- Collects nine vertical light beams, eight of them from a microplate's wells, onto photodiodes.
- Datum: reference beam at the supporting post's top; x right, y rear, z up, in mm.
- Beams at y = 0: x = 0, and eight from 25.14 to 88.14 at 9 pitch.
- Post: x = ±4.5, y = -7 to 40. Dowels of 3 mm, 4 proud, at (0, 10) and (0, 36); M3 threads at (0, 17) and (0, 29).
- Lenses: 8 wide, 3.2 thick, fitted from below, curved side down to z = 0.
- Photodiodes: case 6 (x) x 7.6 x 2, chip 2.4 square, facing down 11.8 above the lens's flat side.
- Their circuit board stands on 5 mm spacers, with M3 screws at (14, 0) and (99, 0).
- Room: a hot window's top at z = -0.5; foam in front of y = -8.
- No light may cross between channels. 600 a year.

Light leaking from one channel to the next would spoil a dark well's reading, so each beam gets its own bore in one solid bar. It is milled from 6061 and anodised black.

From below, each bore is 8.1 mm wide for the lens, then 7.2, then 4.5 in front of the photodiode. The 4.5 mm hole clears the chip's 3.4 mm diagonal and shades the rest of the case. At 9 mm pitch the lens seats leave 0.9 mm between them, which is enough for a wall that carries nothing.

The photodiodes sit in two pockets, 3 mm deep in the 18 mm bar. That puts their faces at z = 15, which is 3.2 + 11.8. Their backs stay 1 mm below the top.

The bar reaches 6 mm to the left of the reference beam. Ending it flush with the post would leave only 0.45 mm beside that lens. A leg along the post takes two dowels 26 mm apart and two screws, so the long arm stays in line. The hole at (0, 10) is round and 3.02 mm wide. A second one like it would forgive only about 0.02 mm between the spacings of post and bar; milled to ±0.02 mm each, these can differ by 0.04 mm, and some bars would not go on. So the hole at (0, 36) is a slot from below, 3.02 mm wide, 4.5 mm long in y and 5 mm deep. It leaves its dowel 0.75 mm each way along y, and still holds the arm in line.

CAD program (CadQuery, mm):

```python
"""Upper lens bar, in the reader's coordinates: the brief's datum lies at (-97, 116, 171.5)."""

import cadquery as cq

M3_FREE = 3.4
M3_DEPTH = 8
DOWEL_SLIP = 3.02
DOWEL_SLOT_L = 4.5
DOWEL_SLOT_DEPTH = 5


def pair(middle, span):
    return middle - span / 2, middle + span / 2


NEST_X = -37.5
NEST_W = 86.2
PLATE_W = 85.48
PLATE_X = NEST_X + (PLATE_W - NEST_W) / 2
SHIFT = (-6, 1)
DECK = 109.5
READ_X, READ_Y, BAR_END, BAR_W, LOWER_BAR_H, POST_H, UPPER_BAR_H = PLATE_X + sum(SHIFT) / 2, 116, 7, 14, 19, 43, 18
CHANNELS = [-97] + [READ_X + 9 * (k - 3.5) for k in range(8)]
POST_X = pair(CHANNELS[0], 9)
POST_Y = (READ_Y - BAR_W / 2, READ_Y + 40)
UPPER_LEFT = CHANNELS[0] - 6
UPPER_Z = DECK + LOWER_BAR_H + POST_H
BAR_TOP = DECK + LOWER_BAR_H + POST_H + UPPER_BAR_H
BEAMS = [(x, READ_Y) for x in CHANNELS]
BAR_SCREWS = [(x, READ_Y) for x in (-83, 2)]
FORK_PINS, FORK_SCREWS = ([(CHANNELS[0], y) for y in pair(READ_Y + 23, span)] for span in (26, 12))
COLLECTOR = (8, 3.2, 5.5)
LENS_PLAY = 0.1
COLLECTOR_BORE = (7.2, 11)
DIODE_BORE = 4.5
DIODE = (6, 7.6, 2)
DIODE_SUNK = 3


def posts(points, z, d, length):
    """Round posts from height z, upwards or, with a negative length, downwards."""
    return cq.Workplane("XY", origin=(0, 0, z)).pushPoints(points).circle(d / 2).extrude(length)


def bar_blank(left):
    """A lens bar with its leg along the post."""
    front, back = pair(READ_Y, BAR_W)
    return (
        cq.Workplane("XY", origin=(0, 0, UPPER_Z))
        .polyline([
            (left, front),
            (BAR_END, front),
            (BAR_END, back),
            (POST_X[1], back),
            (POST_X[1], POST_Y[1]),
            (left, POST_Y[1]),
        ])
        .close()
        .extrude(UPPER_BAR_H)
        .edges(cq.selectors.NearestToPointSelector((POST_X[1], back, UPPER_Z + UPPER_BAR_H / 2)))
        .fillet(5.5)
    )


bar = bar_blank(UPPER_LEFT)
for x0, x1 in ((UPPER_LEFT - 5, CHANNELS[0] + 6.5), (CHANNELS[1] - 6.5, CHANNELS[-1] + 6.5)):
    pocket = (
        cq.Workplane("XY", origin=((x0 + x1) / 2, READ_Y, BAR_TOP))
        .rect(x1 - x0, DIODE[1] + 0.4)
        .extrude(-DIODE_SUNK)
        .edges("|Z")
        .fillet(3.5)
    )
    bar = bar.cut(pocket)
for d, depth in ((COLLECTOR[0] + LENS_PLAY, COLLECTOR[1]), COLLECTOR_BORE, (DIODE_BORE, UPPER_BAR_H)):
    bar = bar.cut(posts(BEAMS, UPPER_Z, d, depth))
bar = bar.cut(posts(BAR_SCREWS, BAR_TOP, 3, -M3_DEPTH))
bar = bar.cut(posts(FORK_SCREWS, UPPER_Z, M3_FREE, UPPER_BAR_H))
bar = bar.cut(posts(FORK_PINS[:1], UPPER_Z, DOWEL_SLIP, UPPER_BAR_H))
# The second dowel stands in a slot that points at the first, so that their distance may scatter
dowel_slot = (
    cq.Workplane("XY", origin=(0, 0, UPPER_Z))
    .pushPoints(FORK_PINS[1:])
    .slot2D(DOWEL_SLOT_L, DOWEL_SLIP, 90)
    .extrude(DOWEL_SLOT_DEPTH)
)
bar = bar.cut(dowel_slot)

result = bar
```
